Needed 400 times a year, this part closes the inner end of a wheel motor and carries the rear end of its shaft inside a sealed drum. The motor housing ends in a 76 mm face with a 60.05 mm bore and three M3 threads on a 68 mm circle; measured inward from that face, the coils begin at 7.5 mm, and an 8 × 16 × 5 mm bearing, already pressed on the shaft, lies from 1 mm outside to 4 mm inside. A 46 mm brake with three M3 screws on a 40 mm circle sits on the outer side and reacts 0.5 N m, its 11 mm hub turning with the shaft, the motor's leads come out 26 mm from the axis through a bush for a 7 mm hole, and the rotor runs with a 0.6 mm air gap.

The air gap sets the accuracy: the bearing's seat must run true to the spigot that centres the shield. I turn both in one chucking, from 6061. The 60 mm spigot has 0.05 mm of play in the housing, so it can sit at most 0.025 mm off centre, little against a 0.6 mm gap.

The bearing arrives on the shaft and cannot be pressed in from behind. Its seat is therefore 16.02 mm, a sliding fit for retaining compound, with a 2 mm lip behind it.

The flange is 3 mm thick and the spigot 4 mm long, which leaves 3.5 mm to the coils. Three clearance holes fix the shield to the housing and three M3 threads take the brake; 0.5 N m is only about 8 N per screw. A 7 mm hole takes the leads' bush. It leaves only 0.5 mm of the spigot outside it, and a 0.5 mm chamfer on the spigot would bring that to a feather edge at the tip. This chamfer is therefore 0.2 mm, which leaves 0.3 mm there, and the hole is milled, not drilled, so that the thin wall does not bulge and jam in the housing.

The part in CadQuery (millimetres):

```python
"""End shield, about the motor's axis: the housing's end face lies at z = -76, and +z runs into the motor."""

import cadquery as cq

SLIP = 0.04  # half of it is the bearing's play in its seat
BUSH_D = 7
CLEAR = {2.5: 2.9, 3: 3.4, 4: 4.5, 5: 5.5, 6: 6.6, 8: 9}
BEARINGS = {"688": (8, 16, 5, 10.6), "6800": (10, 19, 5, 12.9), "6803": (17, 26, 5, 19.9), "6804": (20, 32, 7, 23.8), "6805": (25, 37, 7, 28.8)}  # bore, outside, width, inner ring
SMALL_MOTOR = dict(od=60, stack=10, length=19, gap_d=43, bore=33, rim=1.8)
WHEEL_BRAKE = dict(od=46, length=19, pcd=40, bore=6, hub=11)
SERVO_PCD = 68
WHEEL_LEADS_R = 26
CASE_D = 76
CASE_END = -76
SHIELD_Z = -79
MOTOR_SEAT = BEARINGS["688"][1] + SLIP / 2  # the bearings come on the shaft and slide into their seats, with retaining compound

inside = CASE_END + 4
case_r = CASE_D / 2
spigot_r = SMALL_MOTOR["od"] / 2
seat_r = MOTOR_SEAT / 2

shield = (
    cq.Workplane("XZ")
    .polyline([
        (13.5 / 2, SHIELD_Z),
        (case_r - 0.5, SHIELD_Z),
        (case_r, SHIELD_Z + 0.5),
        (case_r, CASE_END),
        (spigot_r, CASE_END),
        (spigot_r, inside - 0.2),
        (spigot_r - 0.2, inside),
        (seat_r + 0.3, inside),
        (seat_r, inside - 0.3),
        (seat_r, inside - 5),
        (13.5 / 2, inside - 5),
    ])
    .close()
    .revolve(360, (0, 0, 0), (0, 1, 0))
)

shield = (
    shield.faces(">Z").workplane(origin=(0, 0, inside))
    .polarArray(SERVO_PCD / 2, 90, 360, 3).hole(CLEAR[3])
    .polarArray(WHEEL_BRAKE["pcd"] / 2, 30, 360, 3).hole(3)
    .pushPoints([(WHEEL_LEADS_R, 0)]).hole(BUSH_D)  # milled, as it leaves 0.5 of the spigot, and 0.3 at the chamfered tip
)

result = shield
```
